Each finger of a robot hand hinges between two lugs on the back of the palm. This is the lug on the far side, the one that the hinge screw reaches last.

Datum: the palm's back face, at the lug's screw hole; y runs along the finger.
- Palm: aluminium, 3.5 mm thick, two slots 3.3 x 5.1 mm centred at y = ±5, and a 2.2 mm hole at y = 0 for an M2 x 8 screw from the front.
- Hinge: an M2.5 screw, 7.5 mm behind the palm at y = 0.5. It clamps the 3.5 mm end of a bush against the lug's inner face.
- The next finger's lug stands about 5 mm from the outer face, so no spanner fits there.
- Behind the lug swings the 7 mm eye of the rod that bends the finger, its centre 8.9 mm from the hinge's.

A blocked finger tilts the pair of lugs along y with up to 315 N mm. M2 screws clamp with 300 N on metal, 100 N on plastic. Yearly need: 4,000, no dies.

With no room for a spanner outside, the hinge screw has to end in the lug itself. That calls for metal: 3 mm of aluminium 5052 holds more than six turns of M2.5. The profile is laser-cut, then drilled, tapped, tumbled and anodised.

Two tabs, 4.8 mm wide, locate the lug in the palm's slots. They don't carry the tilt. For that the foot is 18 mm long, with a shoulder outside each tab. Clamped with 300 N at its middle, it resists 300 x 9 = 2,700 N mm before it tips over an end, against 315 N mm for the whole pair.

The palm's screw pulls on a square M2 nut in a T-slot cut into the foot, so the edge of the plate needs no thread.

Behind the palm the profile tapers to the hinge, and its back edge stays 4.3 mm from the hinge's centre, about 1 mm clear of the rod's eye.

The model, in build123d:

```python
"""Plain lug. x = 0 is the palm's front face; the foot stands on its back face, at x = -3.5."""

import math
from functools import cache
from build123d import *

ACRYLIC = 3.5  # only a default: this lug's tabs are as deep as the palm
PALM_T = 3.5  # aluminium plate
LUG_T = 3
M2_HOLE = 2.2
LEAD_IN = 0.4
TAB_IN, TAB_OUT, LUG_HALF = 2.6, 7.4, 9  # every lug stands on a shoulder outside each tab
KNUCKLE = (-11, 0.5)
LUG_BOSS_R = 4.3
ANCHOR_R = 2.4
LUG_NECK, LUG_POCKET_W, LUG_POCKET_H, LUG_CHANNEL = 1.7, 4.3, 2.2, 5  # T-slot for a square M2 nut


def outline(corners):
    """A face from corners (x, y) or (x, y, radius)."""
    runs = []
    for before, here, after in zip(corners[-1:] + corners[:-1], corners, corners[1:] + corners[:1]):
        p = Vector(*here[:2])
        if len(here) == 2:
            runs.append([p])
            continue
        a, b = ((Vector(*q[:2]) - p).normalized() for q in (before, after))
        half = math.acos(a.dot(b)) / 2
        reach = here[2] / math.tan(half)
        runs.append([p + a * reach, p + (a + b).normalized() * (here[2] / math.sin(half) - here[2]), p + b * reach])
    return closed(runs)


def closed(runs):
    """A face from corner points and three-point arcs, joined by straight lines."""
    with BuildSketch() as sketch:
        with BuildLine():
            for run, following in zip(runs, runs[1:] + runs[:1]):
                if len(run) == 3:
                    ThreePointArc(*run)
                if (run[-1] - following[0]).length > 1e-6:
                    Line(run[-1], following[0])
        make_face()
    face = sketch.sketch.face()
    return face if face.normal_at().Z > 0 else -face


def t_slot(screw, neck, pocket_w, pocket_h, channel, relief=0):
    """Channel and nut pocket, from an edge on y = 0 toward +y; the ledges may run out into round reliefs."""
    side, wall = screw / 2, pocket_w / 2
    corner = [(wall, neck), (wall + relief, neck + relief), (wall, neck + 2 * relief)] if relief else [(wall, neck)]
    half = [[(side, 0)], [(side, neck)], corner, [(wall, neck + pocket_h)], [(side, neck + pocket_h)], [(side, channel)]]
    return closed([[Vector(x, y) for x, y in run] for run in half] + [[Vector(-x, y) for x, y in run[::-1]] for run in half[::-1]])


def tab(start, end, depth=ACRYLIC):
    """A tab through one plate, from an edge on y = 0 toward -y, with a lead-in."""
    return outline([(start, 0), (start, LEAD_IN - depth), (start + LEAD_IN, -depth), (end - LEAD_IN, -depth), (end, LEAD_IN - depth), (end, 0)])


def plate(profile, thickness, holes=()):
    """A flat piece from its profile, with holes (x, y, diameter) or (x, y, diameter, countersink)."""
    with BuildPart() as part:
        extrude(profile, thickness, dir=(0, 0, 1))
        for x, y, d, *countersink in holes:
            with Locations((x, y, thickness)):
                if countersink:
                    CounterSinkHole(d / 2, countersink[0] / 2, counter_sink_angle=90)
                else:
                    Hole(d / 2)
    return part.part


def lug(body, root, way, anchor, holes):
    """A lug that stands on the palm at x = root; its tabs point along way, and one may reach on to an anchor, a pivot that this lug lacks."""
    slot = t_slot(M2_HOLE, LUG_NECK, LUG_POCKET_W, LUG_POCKET_H, LUG_CHANNEL)
    tabs = [tab(-TAB_OUT, -TAB_IN, PALM_T), tab(TAB_IN, TAB_OUT, PALM_T)]
    with BuildSketch() as profile:
        add(body)
        with Locations((root, 0)):
            add(tabs, rotation=90 * way)
            add(slot, rotation=90 * way, mode=Mode.SUBTRACT)
        if anchor:
            with Locations(((root + anchor[0]) / 2, anchor[1])):
                Rectangle(abs(anchor[0] - root), 2 * ANCHOR_R)
            with Locations(anchor):
                Circle(ANCHOR_R)
    return plate(profile.sketch, LUG_T, holes)


def finger_lug_body():
    back = KNUCKLE[0] - LUG_BOSS_R
    return outline([(-PALM_T, -LUG_HALF), (-PALM_T, LUG_HALF), (-7.5, LUG_HALF, 3), (back, 3, 4), (back, -2, 4), (-6.5, -LUG_HALF, 3)])


PLAIN_LUG_HOLES = [(*KNUCKLE, 2.5)]


@cache
def make_plain_lug():
    return lug(finger_lug_body(), -PALM_T, 1, None, PLAIN_LUG_HOLES)


result = make_plain_lug()
```
